- Keeps a depth stop from moving along a threaded mandrel, whichever way the mandrel turns.
- Mandrel thread: M10 × 1.5 - 6g, full to 46.3 mm from the nose.
- The stop is a nut 13 mm long on the same thread. Its front face must be settable up to 25 mm from the nose, and its flat rear face, 13.5 mm across, is the contact.
- The stop takes 500 N toward the shank each time it lands.
- Tightened and slackened by hand with an open spanner, often, while a second spanner holds the stop at 14 mm across flats.
- Ribs beside the work leave 18 mm clear across.
- Cutting oil and chips. The yearly need is 2,000.

Friction between two nuts does the holding, so this one needs a flat face and enough hexagon for a spanner. Tightened with 5 Nm it presses with about 5000 / (0.2 × 10) = 2,500 N, against 500 N at each landing. The contact ring from 10.6 to 13 mm has 44.5 mm², which gives 56 MPa, low for C45.

The thread leaves 46.3 − 25 − 13 = 8.3 mm of room; the nut takes 7.5 mm. Its hexagon is 14 mm across flats, so one spanner size serves both nuts and the corners measure 16.2 mm.

It is sawn from hexagon bar, turned, drilled and tapped. Both ends have the same 30° chamfer and 10.6 mm countersink, so it can go on either way round.

The model, in FreeCAD:

```python
"""Lock nut."""

import FreeCAD as App
import Part
from FreeCAD import Vector
from math import cos, radians, sin, tan

THREAD_D = 10
NUT_AF = 14  # ISO 691 spanner size; both nuts are tapped DIN 13 M10 x 1.5 - 6H
NUT_CHAMFER = 30  # degrees
NUT_MOUTH_D = 10.6  # countersink
LOCK_L, LOCK_FACE_D = 7.5, 13
NUT_CORNER = NUT_AF / 2 / cos(radians(30))
LOCK_FRONT = [(LOCK_FACE_D / 2, 0)]
length = LOCK_L
front = LOCK_FRONT
back_d = LOCK_FACE_D

slope, sink = tan(radians(NUT_CHAMFER)), (NUT_MOUTH_D - THREAD_D) / 2
(r, z), rim = front[-1], NUT_CORNER + 1

corners = [Vector(NUT_CORNER * cos(radians(60 * i)), NUT_CORNER * sin(radians(60 * i)), 0)
           for i in range(6)]
hexagon = Part.Face(Part.makePolygon(corners + corners[:1]))
body = hexagon.extrude(Vector(0, 0, length))

points = [(THREAD_D / 2, sink), (NUT_MOUTH_D / 2, 0), *front, (rim, z + (rim - r) * slope),
          (rim, length - (rim - back_d / 2) * slope), (back_d / 2, length),
          (NUT_MOUTH_D / 2, length), (THREAD_D / 2, length - sink)]
profile = [Vector(x, 0, h) for x, h in points]
turned = Part.Face(Part.makePolygon(profile + profile[:1])).revolve(
    Vector(0, 0, 0), Vector(0, 0, 1), 360)

result = body.common(turned).removeSplitter()
Part.show(result)
```
